The last bone of a robot finger touches the object. It is bent by a link and holds a rubber grip pad.

Interfaces, from the joint axis outward:
- joint pin 2 mm, in the fork of the bone before, which leaves 2.5 mm free on one side of the middle and 4.2 on the other;
- the bone before ends round about the joint, with a radius of 7.2 mm; bend about 50°;
- link 1.5 mm thick, from 2.5 to 4 mm beside the middle, on a 2 mm pin 4.7 mm to the gripping side and 2.7 out; the pin is 5 mm long, flush with the link's outer face, and knurled at the end that sits in the fingertip;
- grip pad 9 x 6 x 1.5 mm with 2.5 mm corners, glued in on the gripping side, its middle 14.5 out.

The fingertip ends 25 mm out and should be round and slim enough to pick up small things. It presses with up to about 10 N. The same piece serves both hands, whose links lie on opposite sides. 800 a year, without moulds.

One piece for both hands means that the root must be alike on both sides. The tighter side of the fork gives 2.5 mm, so I make a tongue that reaches 2.3 mm each way, with holes right through. The link can then lie on either side. The joint hole is 2.3 mm for free running; the link pin's hole is 2 mm, for a press fit.

The body begins outside a radius of 7.7 mm, which clears the bone before by 0.5. From there it tapers from about 14 mm across to 10 or 11, and ends in a dome 25 mm out.

The pad gets a flat-floored pocket, 0.25 mm larger all round. In the middle the floor lies 1.2 mm under the skin, and at the rim, where the skin curves away, 0.4 to 0.8. So a 1.5 mm pad stands 0.3 mm proud in the middle and about 1 at its corners, and touches first. The floor is tilted by 9° toward the taper.

At 10 N on a 25 mm lever the tongue bends with only 3 MPa. The weak spot is the hole for the link's pin. The link pulls just 4.1 mm from the joint, so with 61 N, and it pulls beside the tongue, in which the 5 mm pin sits 3.3 mm deep. That presses with 53 MPa on the hole's mouth, and sintered PA12 bears about 48. The pin must therefore be 6 mm long: it then sits 4.3 mm deep and presses with 38 MPa.

With that pin sintered PA12 carries the load, and it makes dome, tongue and pocket without tooling.

CAD program (FreeCAD, mm):

```python
"""Finger tip. The joint axis is Y, through the origin; the bone runs down from it, and its gripping side looks toward -X."""

import math
import FreeCAD as App
import Part
from FreeCAD import Vector

PRINT_PLAY = 0.25  # round what sits in a printed piece
FAR = 400


def polar(r, degrees):
    return r * math.cos(math.radians(degrees)), r * math.sin(math.radians(degrees))


def section(s, grip, back, half, n):
    """The outline across the bone, s below the joint: grip to back along X, half the width each way along Y. n: 2 an ellipse, 3 full, 6 nearly square."""
    x, deep = (grip + back) / 2, (back - grip) / 2
    fine = []
    for k in range(401):
        t = k * math.pi / 400
        rise = math.sin(t) ** (2 / n) if 0 < k < 400 else 0
        fine.append(Vector(x + deep * math.copysign(abs(math.cos(t)) ** (2 / n), math.cos(t)), -half * rise, -s))
    run = [0]
    for a, b in zip(fine, fine[1:]):
        run.append(run[-1] + (b - a).Length)

    # points at even steps along the curve
    points = [fine[0]]
    for k in range(1, 12):
        far = run[-1] * k / 12
        i = sum(r <= far for r in run) - 1
        points.append(fine[i] + (fine[i + 1] - fine[i]) * ((far - run[i]) / (run[i + 1] - run[i])))
    points.append(fine[-1])

    # poles of the cubic spline through the points, square to X at both ends
    lead = Vector(0, -run[-1] / 36, 0)
    poles = [points[0], points[0] + lead, *points[1:-1], points[-1] + lead, points[-1]]
    for _ in range(40):
        for i in range(2, 13):
            a, b = 3 if i == 2 else 2, 3 if i == 12 else 2
            poles[i] = (points[i - 1] * 12 - poles[i - 1] * a - poles[i + 1] * b) * (1 / (12 - a - b))
    other = [Vector(p.x, -p.y, p.z) for p in reversed(poles)]

    edges = []
    for side in (poles, other):
        curve = Part.BSplineCurve()
        curve.buildFromPolesMultsKnots(side, [4] + [1] * 11 + [4], [float(k) for k in range(13)], False, 3)
        edges.append(curve.toShape())
    return Part.Wire(edges)


def rounded(row, depth):
    """Rows that close the end of the bone with a dome over depth."""
    s, grip, back, half, n = row
    x, out = (grip + back) / 2, []
    for f in (1, 0.99, 0.97, 0.93, 0.87, 0.8, 0.7, 0.6, 0.5, 0.4, 0.3, 0.2, 0.12):
        out.append((s - depth * (1 - math.sqrt(1 - f * f)), x + (grip - x) * f, x + (back - x) * f, half * f, n))
    return out


def even(rows):
    """Rows at even steps, on curves that pass through the given ones and never overshoot them: a loft through uneven sections bulges."""
    steps = [math.hypot(b[0] - a[0], max(abs(v - u) for u, v in zip(a[1:4], b[1:4]))) for a, b in zip(rows, rows[1:])]
    rates = [[(v - u) / h for u, v in zip(a, b)] for a, b, h in zip(rows, rows[1:], steps)]
    slopes = [rates[0], *([2 * p * q / (p + q) if p * q > 0 else 0 for p, q in zip(a, b)] for a, b in zip(rates, rates[1:])), rates[-1]]
    out, count = [], 20
    for i in range(count):
        s, k = i * sum(steps) / (count - 1), 0
        while k < len(steps) - 1 and s > steps[k]:
            s, k = s - steps[k], k + 1
        t, h = s / steps[k], steps[k]
        out.append([(1 + 2 * t) * (1 - t) ** 2 * a + t * (1 - t) ** 2 * h * p + t * t * (3 - 2 * t) * b + t * t * (t - 1) * h * q
                    for a, b, p, q in zip(rows[k], rows[k + 1], slopes[k], slopes[k + 1])])
    return out


def cylinder(d, at, half):
    """A cylinder along Y at (x, z), half its length to each side."""
    return Part.makeCylinder(d / 2, 2 * half, Vector(at[0], -half, at[1]), Vector(0, 1, 0))


FINGER = [[(0, -10, 10, 8, 3.2), (7, -10, 10, 8, 3), (22, -8.3, 8.3, 7.7, 2.4), (34, -8, 8, 8, 2.4)],
          [(5.5, -7.7, 7.7, 7.7, 2.4), (15, -7.4, 7.2, 7.3, 2.4), (25, -7.2, 7.2, 7.4, 2.3)],
          [(5, -7, 7, 7.1, 2.3), (14, -6.6, 6.4, 6.8, 2.4), (25, -5, 5, 5.5, 2.3)]]
DIGIT_TONGUE = 2.3  # half the tongue's width
JOINT_PIN, TONGUE_PIN = 2, 2
TIP_PAD, TIP_PAD_AT, TIP_PAD_SUNK, TIP_PAD_TILT = (9, 6, 1.5), 14.5, 1.3, 9  # the rubber pad: long, wide, thick; along the last bone


def bone_skin(rows):
    """Round, and domed at the tip."""
    end = (rows[-1][2] - rows[-1][1]) / 2
    rows = even(rows[:-1] + rounded(rows[-1], end))
    return Part.makeLoft([section(*r) for r in rows], True, False, False, 8)


def bone_tongue(bone, before):
    """A later bone stands clear of the one before, and reaches into its fork."""
    clear, pin_at = before[-1][2] + 0.5, polar(5.4, -150)
    x, z = polar(clear, -45)
    a, b, c, d = Vector(-12, -FAR, -clear), Vector(0, -FAR, -clear), Vector(clear, -FAR, 0), Vector(-12, -FAR, 0)
    room = Part.Wire([
        Part.LineSegment(a, b).toShape(),
        Part.Arc(b, Vector(x, -FAR, z), c).toShape(),
        Part.LineSegment(c, d).toShape(),
        Part.LineSegment(d, a).toShape(),
    ])
    bone = bone.cut(Part.Face(room).extrude(Vector(0, 2 * FAR, 0)))

    tongue = cylinder(12, (0, 0), DIGIT_TONGUE).fuse([
        cylinder(5.2, pin_at, DIGIT_TONGUE),
        Part.makeBox(9, 2 * DIGIT_TONGUE, clear + 1, Vector(-4.5, -DIGIT_TONGUE, -clear - 1)),
    ]).removeSplitter()
    bone = bone.fuse(tongue).removeSplitter()
    return bone.cut([cylinder(JOINT_PIN + 0.3, (0, 0), FAR), cylinder(TONGUE_PIN, pin_at, FAR)])


def tip_pad(play, high):
    long, wide = TIP_PAD[0] + 2 * play, TIP_PAD[1] + 2 * play
    pad = Part.makeBox(long, wide, high, Vector(-long / 2, -wide / 2, 0))
    corners = [e for e in pad.Edges if abs(e.BoundBox.ZLength - high) < 0.01]
    return pad.makeFillet(2.5 + play, corners)


def tip_pad_at(rows):
    """The floor of the pad's pocket, on the gripping side of a tip."""
    return App.Placement(Vector(rows[1][1] + TIP_PAD_SUNK, 0, -TIP_PAD_AT), App.Rotation(Vector(0, 1, 0), -90 - TIP_PAD_TILT))


digit = FINGER
k = 2

bone = bone_skin(digit[k])
bone = bone_tongue(bone, digit[k - 1])
bone = bone.cut(tip_pad(PRINT_PLAY, 5).transformed(tip_pad_at(digit[k]).toMatrix()))

result = bone.removeSplitter()
Part.show(result)
```
